Two of a 46 g quadcopter's four rotors turn anticlockwise seen from above, and this propeller gives each its lift: 11.5 g at 21,500 rpm in hover and up to 20 g at 28,000 rpm, on 0.87 mN·m. It sits on a plain 0.8 mm motor shaft whose end stands 3.7 mm above the hub's underside, with the top of the arm's collar 0.5 mm below that underside and the motor's face 1.3 mm below it, inside the collar's 5 mm hole, and customers replace it by hand after a crash. When the craft is folded, a propeller of the other hand turns at the same height on an axis 14.5 mm away, and the two must lie parallel, 40° off the line between the axes. The yearly need is 400,000.

Folding limits the blade's width. Parallel blades at 40° lie 14.5 × sin 40° = 9.3 mm apart. The widest half-chord is 4.2 mm, so two of them leave 0.9 mm.

The diameter is 48.8 mm, with pitch falling from 28° at the root to 8° at the tip. Blades are 0.9 mm thick in the middle and 0.45 mm at the edges. Polypropylene bends in a crash where a stiffer plastic would snap. At 28,000 rpm a 0.1 g blade centred at 13 mm pulls 0.0001 × 0.013 × 2,930² = 11 N, about 4 MPa where it leaves the hub.

The bore is 0.77 mm, a 0.03 mm press on the shaft, so it needs no screw. It is blind at 3.7 mm, so the shaft's end sets the height and keeps the 4.4 mm hub, which would pass through the collar's hole, off the motor's face. A chamfer at its mouth helps a customer start it. The mould parts along the twisted blades and needs no slide.

A customer who swaps this propeller with one of the other hand gets a rotor that pushes down and a craft that flips at take-off, and without a mark the two are easily mixed up. So both blades carry a raised A on top near the hub, 2 mm high and 0.2 mm proud; one on each keeps the rotor in balance. The spares' packet tells the customer to match the letter of the rotor diagonally opposite, which turns the same way. The other hand's designer is asked for a B of the same size in the same place. It must replace the A, because that propeller is this one mirrored, and a mirrored A still reads A.

The model, in build123d:

```python
"""Propeller CCW."""

import math
from build123d import *

DRAFT = 1.0
CAP_TOP = 26.3
POD_END = 0.8
SHAFT_D = 0.8
SHAFT_OUT = 5
MOTOR_TOP = CAP_TOP - POD_END
HUB_D, HUB_H, HUB_Z, HUB_PRESS, BLADE_Z = 4.4, 5.4, 26.8, 0.03, 2.9
HUB_BORE = MOTOR_TOP + SHAFT_OUT - HUB_Z
BLADE = [(1.1, 1.3, -1.4, 28), (3.5, 2.2, -2.6, 22), (7, 3.0, -3.6, 18), (12, 3.7, -4.2, 14), (17, 3.9, -4.1, 11), (20.5, 3.2, -3.4, 9), (23, 2.0, -2.2, 8), (24, 1.1, -1.2, 8), (24.4, 0.35, -0.4, 8)]
BLADE_T, BLADE_EDGE, BLADE_CAMBER = 0.9, 0.45, 0.04
# The letter A that marks this hand, its feet toward the hub: outline, the hole in it, and how far it stands up from the blade
LETTER = [(4, 0.95), (4, 0.53), (4.45, 0.37), (4.45, -0.37), (4, -0.53), (4, -0.95), (6.1, -0.2), (6.1, 0.2)]
LETTER_HOLE, LETTER_H = [(4.85, 0.23), (4.85, -0.23), (5.48, 0)], 0.2


def tan(angle):
    return math.tan(math.radians(angle))


def polygon(points):
    return Face(Wire.make_polygon([(*point, 0) for point in points]))


def disc(d, x=0.0, y=0.0):
    return Face(Wire.make_circle(d / 2, Plane((x, y, 0))))


def drawn(face, z0, z1, lean=DRAFT):
    """An outline drawn from z0 to z1, narrowing by its draft."""
    way = Vector(0, 0, math.copysign(1, z1 - z0))
    with BuildPart() as prism:
        extrude(face.translate((0, 0, z0)), abs(z1 - z0), dir=way)
        if lean:
            sides = [side for side in prism.faces() if abs(side.normal_at().Z) < 0.5]
            draft(sides, Plane((0, 0, z0), z_dir=way), lean)
    return prism.solid()


def turned(profile, x=0.0, y=0.0):
    """A solid of revolution about an upright axis, from (r, z) points."""
    return Solid.revolve(Plane.XZ * polygon(profile), 360, Axis.Z).translate((x, y, 0))


def blade_line(lead, trail, pitch):
    """Trailing edge, middle and leading edge of a blade's cambered centre line, as (y, z)."""
    middle = (lead + trail) / 2
    camber = BLADE_CAMBER * (lead - trail)
    return [(y, BLADE_Z + y * tan(pitch) + lift) for y, lift in ((trail, -camber), (middle, 0), (lead, -camber))]


with BuildPart() as blade:
    for r, lead, trail, pitch in BLADE:
        line = blade_line(lead, trail, pitch)
        thick = BLADE_EDGE + (BLADE_T - BLADE_EDGE) * min((lead - trail) / 2.8, 1)
        faces = [[(y, z + way * t / 2) for (y, z), t in zip(line, (BLADE_EDGE, thick, BLADE_EDGE))] for way in (1, -1)]
        with BuildSketch(Plane.YZ.offset(r)):
            with BuildLine():
                for face in faces:
                    ThreePointArc(face)
                Line(faces[0][0], faces[1][0])
                Line(faces[0][2], faces[1][2])
            make_face()
    loft()
with BuildPart() as letter:
    add(drawn(polygon(LETTER), BLADE_Z - 1, BLADE_Z + 2))
    add(drawn(polygon(LETTER_HOLE), BLADE_Z - 1, BLADE_Z + 2, -DRAFT), mode=Mode.SUBTRACT)
    add(blade.solid().translate((0, 0, LETTER_H)), mode=Mode.INTERSECT)  # its top follows the blade's
with BuildPart() as propeller:
    r = HUB_D / 2
    add(turned([(0, 0), (r - 0.25, 0), (r, BLADE_Z), (r - 0.05, HUB_H), (0, HUB_H)]))
    fillet(propeller.edges().group_by(Axis.Z)[-1], 0.4)
    add([blade.solid(), blade.solid().rotate(Axis.Z, 180)])
    add([letter.solid(), letter.solid().rotate(Axis.Z, 180)])  # one on each blade, for balance
    bore = (SHAFT_D - HUB_PRESS) / 2  # blind, so that the shaft's end sets the hub's height
    add(turned([(0, 0), (bore + 0.3, 0), (bore, 0.4), (bore, HUB_BORE), (0, HUB_BORE)]), mode=Mode.SUBTRACT)
    add(drawn(disc(SHAFT_D), HUB_H, HUB_H - 0.7, 3), mode=Mode.SUBTRACT)

result = propeller.part
```
